Pin a grapple's timing link to its jaw. Measured outward from the first lug's inner face, the first lug fills 0 to 15 mm, the link's bushed eye 16 to 56, and the second lug 57 to 65. The bores are 40 mm. The first lug's bore has a notch through its whole thickness, 8.4 mm wide and reaching 27 mm from the axis, and the eye's bush has a grease groove round the middle of its bore.

The jaw's arm stands 29 mm beyond the second lug, with a 50 mm hole in line with the pin, through which tools can reach its far end. The pin is fitted from the inner side. No grease gun reaches the eye itself. The pin must not turn in the lugs, and must come out again with a punch. Worst load from the eye: 144 kN pushing, 124 kN pulling. Grit and water are normal here. Make 600 a year.

It goes in from one side only, so it has a head, 48 across and 8 thick, on the inner side and nothing wider than the bore elsewhere. The 39.85 mm shank ends 7.5 mm beyond the second lug. There a 4 mm cross hole takes a spring pin, which can be punched out, and a drift through the arm's hole then drives the pin back.

The eye's load splits into 67 and 77 kN at the lugs and bends the pin with about 1.2 kN m, or 193 MPa. 42CrMo4 carries that easily; it is chosen as much for its hardened, ground and chromed surface.

Grease enters by a nipple in the head, runs down a 5 mm bore and leaves through a 3 mm hole at 36 mm, the middle of the eye. An 8 mm dowel hole at 7.5 mm lies inside the first lug. Its dowel, 16 mm long and pressed 11.5 mm deep, stands 4.5 mm out into the lug's notch and locks the pin against turning; the notch also lets it slide in and out with the pin. A rounded relief under the head lets the grinding wheel run out.

The part in build123d (millimetres):

```python
"""Link pin. Grease goes in at the head, and out into the bush's groove."""

from math import cos, radians, sin
from build123d import *

def polar(r, angle):
    return r * cos(radians(angle)), r * sin(radians(angle))


FLOAT = 1
LUG_T = 15
LINK_LUG_T = 8
CYLINDER_EYE_L = 120
SHORT_EYE_L = 40
LUG_Y = CYLINDER_EYE_L / 2 + FLOAT
LINK_EYE_Y = LUG_Y + LUG_T + FLOAT
LINK_LUG_Y = LINK_EYE_Y + SHORT_EYE_L + FLOAT
PIN_BORE, PIN_PLAY, NUT_PLAY = 40, 0.15, 0.5  # the chrome takes 0.04 of the play
LEVER_BORE = 45  # for the grapple's larger pins, not this one
PIN_D = PIN_BORE - PIN_PLAY
PIN_RELIEF_W = 3
KEY_D = 8
KEY_DEPTH = {PIN_BORE: 11.5, LEVER_BORE: 12.5}
HEAD_D, HEAD_H = 48, 8  # link pin
KEEPER_D = 4
KEEPER_L = 50
KEEPER_AT = LINK_LUG_Y + LINK_LUG_T + NUT_PLAY + KEEPER_D / 2 - LUG_Y
KEEPER_FROM_END = 5
LINK_SHANK = KEEPER_AT + KEEPER_FROM_END
GREASE_HOLE = 3
LEAD_IN = 1
NIPPLE_D = 6
NIPPLE_DRILL, NIPPLE_TAP_L = 5, 8
ON_Z = (Align.CENTER, Align.CENTER, Align.MIN)


def section(points):
    """The half section of a turned piece, from (diameter, z) points."""
    with BuildSketch(Plane.XZ) as sketch:
        with BuildLine():
            Polyline([(d / 2, z) for d, z in points], close=True)
        make_face()
    return sketch.sketch


def radial(angle, r, z):
    """The plane that touches a round piece at that angle and height, facing out."""
    return Plane((*polar(r, angle), z), x_dir=(0, 0, 1), z_dir=(*polar(1, angle), 0))


def round_relief(at, bottom):
    with BuildSketch(Plane.XZ) as sketch:
        with Locations((bottom / 2, at)):
            SlotOverall(3 * PIN_RELIEF_W, PIN_RELIEF_W, align=(Align.MIN, Align.CENTER))
    return sketch.sketch


def key_hole(bore, z):
    """The reamed hole for a pin's dowel, ending in the drill's point."""
    depth = KEY_DEPTH[bore] + 1
    with BuildPart() as hole:
        revolve(section([(0, 0), (KEY_D, 0), (KEY_D, -depth), (0, -depth - 0.3 * KEY_D)]), Axis.Z)
    return radial(270, (bore - PIN_PLAY) / 2, z) * hole.part


LINK_KEY_Z = LUG_T / 2
HEAD_RELIEF_D = 38.6
LINK_GREASE_Z = LINK_EYE_Y + SHORT_EYE_L / 2 - LUG_Y
LINK_WAY_END = LINK_GREASE_Z + GREASE_HOLE

with BuildPart() as stud:
    revolve(section([(0, -HEAD_H), (HEAD_D - 2, -HEAD_H), (HEAD_D, 1 - HEAD_H), (HEAD_D, 0), (PIN_D, 0),
                     (PIN_D, LINK_SHANK - LEAD_IN), (PIN_D - 2 * LEAD_IN, LINK_SHANK), (0, LINK_SHANK)]), Axis.Z)
    revolve(round_relief(PIN_RELIEF_W / 2, HEAD_RELIEF_D), Axis.Z, mode=Mode.SUBTRACT)
    with Locations(radial(90, 0, KEEPER_AT)):
        Cylinder(KEEPER_D / 2, KEEPER_L, mode=Mode.SUBTRACT)
    add(key_hole(PIN_BORE, LINK_KEY_Z), mode=Mode.SUBTRACT)
    revolve(section([(0, -HEAD_H), (NIPPLE_D, -HEAD_H), (NIPPLE_D, NIPPLE_TAP_L - HEAD_H), (NIPPLE_DRILL, NIPPLE_TAP_L - HEAD_H),
                     (NIPPLE_DRILL, LINK_WAY_END), (0, LINK_WAY_END + 0.3 * NIPPLE_DRILL)]), Axis.Z, mode=Mode.SUBTRACT)
    with Locations(radial(270, 0, LINK_GREASE_Z)):
        Cylinder(GREASE_HOLE / 2, PIN_D, align=ON_Z, mode=Mode.SUBTRACT)

result = stud.part
```
